To start the bite of a rope clamp, its cam must be pressed on the rope with 1 to 4 N, at a point up to 30 mm below the cam's pivot, and still be free to turn 84° open. The spring has to live round the 6.9 mm pivot pin, in a slot of the cam 8.4 mm wide whose floor lies 5.5 mm to the heel side of the pin's axis. It can push off that floor and off the frame, which has a half-round hollow of 7.5 mm radius with its axis 4 mm to the toe side of the pin. With the cam closed, both lean with their tops toward the heel, the floor by 25° and the hollow by 27.5°. Water and mud get in; 8,000 clamps are built a year.

A torsion spring on the pin fits the space and needs no fixing of its own: one leg lies in the frame's hollow, the other on the floor of the slot. It is coiled from 1 mm stainless spring wire.

With a 9 mm mean diameter and 6.4 turns it gives about 50 N mm per radian. Wound 53° at rest it holds 47 N mm, or 1.6 N at 30 mm. The cam and its lever, about 50 g centred some 24 mm to the heel side of the pin, pull the other way with about 12 N mm, which leaves 1.2 N on the rope. Fully open the spring reaches 120 N mm and 1,230 MPa, about two thirds of what such wire breaks at.

Opening winds the coil tighter. Its bore shrinks from 8 to 7.7 mm, which still clears the 6.9 mm pin. The outside, 10 mm, stays 0.5 mm off the floor of the slot.

The part in FreeCAD (millimetres):

```python
"""Cam spring."""

import FreeCAD as App
import Part
from FreeCAD import Vector
from math import acos, atan2, degrees, hypot, sqrt

PLAY = 0.1
CHANNEL = 15  # takes EN 1891 and EN 892 rope of 8 to 13 mm
INNER = CHANNEL / 2
FOLD_SLANT = 27.5
FOLD_OFFSET = 4
FORK_W, FORK_FLOOR, FORK_WAY = 8.4, 5.5, 25
CAM_SPRING = dict(wire=1.0, r=4.5, pitch=1.03, turns=6)
FOLD_LEG = 9
FLOOR_LEG = 6.5


def inside_fold(z, r=0):
    """How far past its line a fold lets in something of radius r, z off the middle."""
    return sqrt((INNER - r) ** 2 - z**2)


def turned(point, angle):
    """The point, turned about the z axis."""
    return App.Rotation(Vector(0, 0, 1), angle).multVec(point)


def spring_wire(first, last, hand, r, pitch, turns):
    """Centre line of a torsion spring from one leg's tip to the other's; hand 1 winds to the right."""
    start, end = (degrees(atan2(tip.y, tip.x) + way * acos(r / hypot(tip.x, tip.y))) for tip, way in ((first, hand), (last, -hand)))
    high = pitch * (turns + hand * (end - start) % 360 / 360)
    helix = Part.makeHelix(pitch, high, r, 0, hand < 0)
    helix.rotate(Vector(0, 0, 0), Vector(0, 0, 1), start)
    helix.translate(Vector(0, 0, first.z))
    coil = helix.Edges[0]
    tip = Vector(last.x, last.y, first.z + high)
    return Part.Wire(
        [
            Part.makeLine(first, coil.Vertexes[0].Point),
            coil,
            Part.makeLine(coil.Vertexes[-1].Point, tip),
        ]
    )


def cam_spring_wire():
    """One leg lies inside the slanted fold, the other on the floor of the cam's fork; opening winds it tighter."""
    half = CAM_SPRING["wire"] / 2
    z = half - FORK_W / 2 + 2 * PLAY
    in_fold = turned(Vector(FOLD_OFFSET + inside_fold(z, half), -FOLD_LEG, z), FOLD_SLANT)
    on_floor = turned(Vector(half - FORK_FLOOR, -FLOOR_LEG, 0), FORK_WAY)
    return spring_wire(in_fold, on_floor, 1, CAM_SPRING["r"], CAM_SPRING["pitch"], CAM_SPRING["turns"])


path = cam_spring_wire()
leg = path.Edges[0]
along = leg.tangentAt(leg.FirstParameter)

profile = Part.Wire(Part.makeCircle(CAM_SPRING["wire"] / 2, leg.valueAt(leg.FirstParameter), along))
result = path.makePipeShell([profile], True, False)
Part.show(result)
```
